A robot's arm can be taken off for transport. Its cables part at two round sockets beside the shoulder, which this part holds on an upright sheet-metal wall.

Take heights from the wall's foot, and lengths from its front edge.

- The wall is 2 mm thick and 48 mm high. It has two 3.4 mm holes at a height of 44 mm, 4 and 10 mm from the edge, open from behind.
- Both sockets are 12 mm in diameter and lie along the wall, 9.5 mm out from its face, at heights of 21 and 35 mm. They mate 16 mm from the edge.
- Below 11.5 mm, a cable loom lies against the wall.
- The sockets are pressed in and pulled out sideways by hand, without tools, and must not fall out when the robot shakes.
- Outdoor use; 150 a year.

Snapping in by hand calls for something that bends, so the clip is printed in PA12, a tough nylon.

It is a block 14 mm long, 35 mm high and 11.5 mm thick, with two 12 mm channels. Their open side lies 2 mm past the sockets' centres, which narrows the mouths to 2 × √(6² − 2²) = 11.3 mm. A socket must spread its mouth by 0.7 mm to pass, and then stays in.

Flat against the wall, the back couldn't give. So only the top 7 mm, at the two screws, touches it. Below that, the clip stands 1.5 mm off, and a back 2 mm thick behind each channel is free to bend.

Two holes of 2.3 mm take tapping screws from behind the wall, so no inserts are needed. The clip ends at a height of 13 mm, above the loom.

The model, in CadQuery:

```python
"""Plug clip. The loom's two sockets snap into it. The wall's face is at X = 45, its front edge at Y = -31 and its foot at Z = 0."""

import cadquery as cq

FOOT_TOE = 31
PLUG_WALL_X = 45
CLIP_RELIEF, CLIP_FOOT = 1.5, 7  # below its foot the clip stands off the wall, so that its back can bend
PLUG_X, CLIP_Y, CLIP_Z, CLIP_SCREWS = 54.5, (-FOOT_TOE, -17), (13, 48), [(-27, 44), (-21, 44)]
ARM_PLUGS = {"power": (12, 21), "signals": (20, 35)}
PLUG_D = 12

width = CLIP_Y[1] - CLIP_Y[0]
height = CLIP_Z[1] - CLIP_Z[0]
corner = (PLUG_WALL_X, CLIP_Y[0], CLIP_Z[0])

body = (
    cq.Workplane("XY", origin=corner)
    .box(PLUG_X + 2 - PLUG_WALL_X, width, height, centered=False)
    .edges("|X")
    .fillet(1)
)
relief = cq.Workplane("XY", origin=corner).box(CLIP_RELIEF, width, height - CLIP_FOOT, centered=False)
plugs = (
    cq.Workplane("XZ", origin=(0, CLIP_Y[1], 0))
    .pushPoints([(PLUG_X, z) for _, z in ARM_PLUGS.values()])
    .circle(PLUG_D / 2)
    .extrude(width)
)
screws = (
    cq.Workplane("YZ", origin=(PLUG_WALL_X, 0, 0))
    .pushPoints(CLIP_SCREWS)
    .circle(2.3 / 2)
    .extrude(10)
)

result = body.cut(relief).cut(plugs).cut(screws)
```
